A force sensor has to be mounted on a robot's tool flange to ISO 9409-1-50-4-M6. That flange has a 63 mm register, 4 mm high, four M6 threads 9 mm deep on a 50 mm circle at 45° and onward, and a 6 mm pin hole on the same circle at 0°. The sensor's flange is 100 mm across and 6 mm thick, with a 24 mm bore, six 5.5 mm holes on an 88 mm circle starting at 0°, and a 4.1 mm dowel hole 28 mm from the axis at 90°. The joint carries up to 200 N and 8 N m. Leads to the tools pass outside and need an anchor on the robot's side, or the sensor would measure their pull. Per year, 500 are required.

The two bolt circles differ, so a disc between them needs its own set of screws for each side. It is round with centring steps on both faces: turned from 6061-T6 bar, then drilled.

A lip 3.5 mm deep fits round the 63 mm register. It is shallower than the register's 4 mm, so the disc seats on the flange's end face. On the other side a 23.96 mm spigot, 2 mm high, centres the sensor.

The disc is 8 mm thick inside the lip. M6x12 button heads sink 3.5 mm into it, below the sensor's face, and the screws enter the flange by 12 − 4.5 = 7.5 mm of the 9 mm available. The M5 threads for the sensor lie under the lip, where the metal is 11.5 mm thick. Pressed pins, 6 mm and 4 mm, fix the angle on each side.

An M4 thread in the rim at 90°, midway between two sensor screws, takes a clip for the leads.

The part in OpenSCAD (millimetres):

```openscad
// Sensor adapter. z = 0 is the flange's end face, with the robot above and the sensor below; angles run counterclockwise as seen from the robot.

$fn = 96;

FIT = 0.02;  // off the radius of the spigot, and added to that of the lip's bore
DOWEL_LENGTH = 8;
ISO_REGISTER = 31.5;
ISO_CIRCLE = 25;
ADAPTER_R = 50;
ADAPTER = 8;
ADAPTER_LIP = 3.5;
SENSOR_CIRCLE = 44;
SENSOR_PILOT = 12;
SENSOR_DOWEL = 4;
SENSOR_DOWEL_AT = [90, 28];  // clocks the sensor; angle and radius
CLIP_AT = 90;
M4_PITCH = 0.7;
M6_CLEAR = 6.6;
POINT = 0.3;  // a drill's point, in diameters
EPS = 0.2;

function toward(p, q, c) =
    let (a = [p.x, p.y], b = [q.x, q.y]) a + c * (b - a) / norm(b - a);

// An outline whose corners [a, b, c] are chamfered by c.
function corners(points) =
    let (n = len(points))
    [for (k = [0 : n - 1])
        let (p = points[k])
        each len(p) == 3
            ? [toward(p, points[(k + n - 1) % n], p[2]), toward(p, points[(k + 1) % n], p[2])]
            : [p]];

module polar(angle, radius, z = 0) {
    rotate([0, 0, angle]) translate([radius, 0, z]) children();
}

module even(count, radius, z = 0, start = 0) {
    for (k = [0 : count - 1])
        polar(start + k * 360 / count, radius, z) children();
}

// Holes run up from z = 0.
module through_hole(d, depth) {
    translate([0, 0, -EPS]) cylinder(d = d, h = depth + 2 * EPS);
}

// core and deep are the diameter and full depth of the drill that goes first.
module blind_hole(d, depth, core, deep) {
    rotate_extrude()
        polygon([
            [0, -EPS], [d / 2, -EPS], [d / 2, depth],
            [core / 2, depth], [core / 2, deep], [0, deep + POINT * core]
        ]);
}

module sensor_adapter_section() {
    polygon(corners([
        [SENSOR_PILOT - 4, -ADAPTER - 2, 0.3],
        [SENSOR_PILOT - FIT, -ADAPTER - 2, 0.4],
        [SENSOR_PILOT - FIT, -ADAPTER],
        [ADAPTER_R, -ADAPTER, 0.5],
        [ADAPTER_R, ADAPTER_LIP, 0.5],
        [ISO_REGISTER + FIT, ADAPTER_LIP, 0.5],
        [ISO_REGISTER + FIT, 0],
        [SENSOR_PILOT - 4, 0, 0.3]
    ]));
}

module sensor_adapter_holes() {
    // flange
    even(4, ISO_CIRCLE, -ADAPTER, 45) {
        through_hole(M6_CLEAR, ADAPTER);
        translate([0, 0, -EPS]) cylinder(d = 11, h = 3.5 + EPS);
    }

    // pin
    polar(0, ISO_CIRCLE, -ADAPTER) through_hole(5.98, ADAPTER);

    // sensor
    even(6, SENSOR_CIRCLE, -ADAPTER) through_hole(5, ADAPTER + ADAPTER_LIP);

    // clip
    polar(CLIP_AT, ADAPTER_R, (ADAPTER_LIP - ADAPTER) / 2)
        rotate([0, -90, 0])
            blind_hole(4, 8, 4 - M4_PITCH, 8 + 2 * M4_PITCH);

    // dowel
    polar(SENSOR_DOWEL_AT[0], SENSOR_DOWEL_AT[1], -ADAPTER)
        blind_hole(SENSOR_DOWEL - 0.02, DOWEL_LENGTH / 2,
                   SENSOR_DOWEL - 0.22, DOWEL_LENGTH / 2 + 0.55);
}

difference() {
    rotate_extrude($fn = 288) sensor_adapter_section();
    sensor_adapter_holes();
}
```
